Filtrate leaves a pleated filter element through this part, which also seals the lower end of the pleats and carries the element on the housing.

Datum: the plane where core and cage end, with depths measured away from the pleats. The core is 29 mm outside with a 23 mm bore; the cage is 57 mm outside with a 53 mm bore. The pleats between them, from 29.4 to 51.2 mm diameter, end on the same plane before fusing. They must be embedded 1.5 mm deep.

The housing's hub is butt welded at 7.5 mm depth: 20.4 mm outside, 14.3 mm bore, 0.5 mm melted off each face. Housing ribs leave a 58.7 mm circle around the part.

Forward pressure of 3 bar pushes the element onto the hub with about 100 N. The part lives in photoresist and PGMEA at up to 50 °C. Quantity: 50,000 a year. Leave no pocket where filtrate can stand.

Core, cage and hub are fused to it, so all of them must be one plastic. PP withstands the resist and PGMEA. The cap is injection moulded in a two-plate tool.

A raised land 1.5 mm high fills the space between core and cage. It stands nearest the heater and melts through, while the 3 mm disc behind it stays solid and stops core and cage on the datum. The disc is 58 mm across, which leaves 0.35 mm a side to the ribs, and its back edge is rounded for entry.

On the clean side, a funnel narrows from the core's 23 mm bore to 14.2 mm over 4 mm of depth, then opens slightly to meet the hub's bore. No ledge wider than 0.1 mm is left to hold liquid. The tool parts at this throat.

The spigot is 4.5 mm long, including 0.5 mm to melt, and flares into the disc. Its end face has 167 mm², so 100 N gives only 0.6 MPa.

The model, in OpenSCAD:

```openscad
// Open end cap.

$fn = 180;

JOINT_Z = 69;  // where the housing's two halves are welded, above the outlet's tip
SLEEVE_DRAFT = 0.6;  // degrees, in the outlet's bore, which widens from its tip to the hub's face
CUP_DRAFT = 1;  // degrees, in the spigot's bore, from the throat to the hub
SHORT_DRAFT = 2;  // degrees, on the disc's edge, the land and the spigot's nose
MELT = 0.5;  // stock on each face of a butt weld; the faces are drawn as they first touch, with room to close up
HUB_R = 10.2;
SEAT_DEPTH = 32;  // from the joint of the housing's halves down to the hub's face, which carries the element
PORT_BORE = 13.5;
POT_H = 1.5;
CORE_R = 14.5;
CORE_WALL = 3;
CAGE_R = 28.5;
CAGE_WALL = 2;
END_R = 29;
END_T = 3;
END_EDGE = 1.5;
LAND_PLAY = 0.1;
SPIGOT_H = 4 + MELT;
SPIGOT_NOSE = 2;
FUNNEL_H = 4;
LOWER_L = JOINT_Z;
CORE_BORE_R = CORE_R - CORE_WALL;
eps = 0.01;

function lean(height, angle = SHORT_DRAFT) = height * tan(angle);

// Profile of a drafted ring wall with its root at z; a negative height hangs down.
module ring(inner, outer, z, height) {
    side = lean(abs(height));
    polygon([[inner, z], [outer, z], [outer - side, z + height], [inner + side, z + height]]);
}

// Profile of a disc whose raised land stands nearest the heater and melts through. The pleats sink into it until core
// and cage meet the disc, on z = 0; the melt that they displace fuses round all three.
module closed_end_cap() {
    edge_z = -END_T + END_EDGE;
    edge_x = END_R + lean(edge_z) - END_EDGE / cos(SHORT_DRAFT);
    steps = 16;
    polygon(concat(
        [[0, 0], [0, -END_T]],
        [for (i = [0 : steps])
            let (a = -90 + (90 - SHORT_DRAFT) * i / steps)
            [edge_x + END_EDGE * cos(a), edge_z + END_EDGE * sin(a)]],
        [[END_R, 0]]
    ));
    ring(CORE_R + LAND_PLAY, CAGE_R - CAGE_WALL - LAND_PLAY, 0, POT_H);
}

// A funnel leads from the core's bore to the hub's, and is welded face to face with each: the clean side has no crevice.
bore = PORT_BORE / 2 + lean(LOWER_L - SEAT_DEPTH, SLEEVE_DRAFT);
end = -END_T - SPIGOT_H;
nose = end + SPIGOT_NOSE;
throat = -FUNNEL_H;

rotate_extrude()
difference() {
    union() {
        closed_end_cap();
        polygon([
            [0, end], [HUB_R, end], [HUB_R + lean(SPIGOT_NOSE), nose],
            [HUB_R + SPIGOT_H - SPIGOT_NOSE, -END_T], [0, -END_T]
        ]);
    }
    polygon([
        [-eps, end - eps], [bore, end - eps], [bore, end],
        [bore - lean(throat - end, CUP_DRAFT), throat],
        [CORE_BORE_R, 0], [CORE_BORE_R, eps], [-eps, eps]
    ]);
}
```
